100 a year, one per arm: the cover on the cable side of a robot's forearm. Use the wrist's pivot axis as datum, x across the forearm, y back to the elbow, z up.

The forearm's middle housing ends at x = -32 and spans y = 65 to 214, with a 42 mm half-height. Ahead of it, a wrist drum of 42 mm radius turns about the datum axis and ends at x = -31.3. A cable coil round that axis winds and unwinds. It passes from x = -62.5, where it grows to about 34 mm radius, into the drum; just outside the drum it grows to 30.4. A motor's tail, 40 mm square, reaches x = -52 at y = 105.

Four M4 x 80 screws hold the cover. They run through tubes that end at x = -32, y = 78 and 165, z = -31 and 31, into threads that start at x = 38. The coil must not chafe. Splashes and wet cloths reach the outside.

The coil sets the depth. It reaches x = -62.5, so with the inner face at -65.5 there are 3 mm left, and a 2.5 mm wall brings the outside to -68. The motor's tail has more room than that.

Behind y = 67.5 the forearm's housing closes the cover. Ahead of that a wall of its own, at x = -34.5 to -32, keeps the turning drum away from the cables. A 66 mm hole lets the coil through with at least 2.6 mm to spare, and the hole's edges are rounded to 1 mm so that nothing chafes.

Pillars of 11 mm carry the screws. Their heads sit at x = -35 on a 3 mm floor, so an 80 mm screw reaches 7 mm into the threads.

Inner wall and pillars would need a complicated mould. I sinter the cover in PA12, fill and paint it.

The model, in OpenSCAD:

```openscad
// Cable cover.

$fn = 96;

eps = 0.01;

FOREARM = 335;
THIN_SHELL = 2.5;
J4_FACE = -121;
J5_FACE = 8;
WRIST_WAY_D = 66;
FOREARM_R = 42;
FOREARM_X = 68;
FOREARM_SPAN = 170;
WRIST_GAP = 32;
WRIST_ROOM = 65;
FOREARM_END = FOREARM + J4_FACE;
CABLE_COVER_SCREWS = [for (y = [78, 165], z = [-31, 31]) [y, z]];
SIZE_14_FRONT = 23;
SIZE_14_FLANGE = 7;
FOREARM_PLATE_X = J5_FACE + SIZE_14_FRONT + SIZE_14_FLANGE;
CLEAR_4 = 4.5;
HEAD_4 = 7;
LONG_SCREW = 80;
WAY_FILLET = 1;

module block(x0, x1, y0, y1, z0, z1) {
    translate([x0, y0, z0])
        cube([x1 - x0, y1 - y0, z1 - z0]);
}

// Stands its children's z along x, with their x along y.
module along_x() {
    rotate([90, 0, 90]) children();
}

module rod_x(d, a, b, point = [0, 0]) {
    along_x()
        translate([point[0], point[1], min(a, b)])
            cylinder(d = d, h = abs(b - a));
}

// A disc with rounded edges at both ends.
module soft_disc(radius, half, r) {
    rotate_extrude()
        intersection() {
            offset(r = r)
                square([2 * (radius - r), 2 * (half - r)], center = true);
            translate([0, -half - 1])
                square([radius + 1, 2 * half + 2]);
        }
}

module forearm_skin(wall = 0) {
    along_x()
        hull()
            for (y = [0, FOREARM_SPAN])
                translate([y, 0, 0])
                    soft_disc(FOREARM_R - wall, FOREARM_X - wall, 13 - wall);
    translate([0, FOREARM_SPAN, 0])
        rotate([-90, 0, 0])
            cylinder(r = FOREARM_R - 2 - wall, h = FOREARM_END + wall - FOREARM_SPAN);
}

module forearm_shell(x0, x1) {
    intersection() {
        difference() {
            forearm_skin();
            forearm_skin(THIN_SHELL);
        }
        block(x0, x1, -50, FOREARM, -50, 50);
    }
}

// The round way through the inner wall, flared at both mouths.
module wrist_way(a, b) {
    r = WAY_FILLET;
    mouth = WRIST_WAY_D / 2 + r;
    along_x()
        rotate_extrude()
            polygon(concat(
                [[0, a - eps], [mouth, a - eps]],
                [for (t = [90:-7.5:0]) [mouth - r * cos(t), a + r - r * sin(t)]],
                [for (t = [0:7.5:90]) [mouth - r * cos(t), b - r + r * sin(t)]],
                [[mouth, b + eps], [0, b + eps]]
            ));
}

module inner_wall() {
    difference() {
        intersection() {
            block(-WRIST_GAP - THIN_SHELL, -WRIST_GAP, -50, WRIST_ROOM + THIN_SHELL, -50, 50);
            forearm_skin(1);
        }
        wrist_way(-WRIST_GAP - THIN_SHELL, -WRIST_GAP);
    }
}

// Pillars for screws, from a face out to the skin.
module cover_bosses(seat_on, points) {
    intersection() {
        union()
            for (point = points)
                rod_x(HEAD_4 + 4, seat_on, seat_on - 150, point);
        forearm_skin(1);
    }
}

module counterbored(mouth, seat, end, points) {
    for (point = points) {
        rod_x(CLEAR_4, mouth, end, point);
        rod_x(HEAD_4 + 1, mouth, seat, point);
    }
}

difference() {
    union() {
        forearm_shell(-100, -WRIST_GAP);
        inner_wall();
        cover_bosses(-WRIST_GAP, CABLE_COVER_SCREWS);
    }
    counterbored(-100, FOREARM_PLATE_X + 7 - LONG_SCREW, 0, CABLE_COVER_SCREWS);
}
```
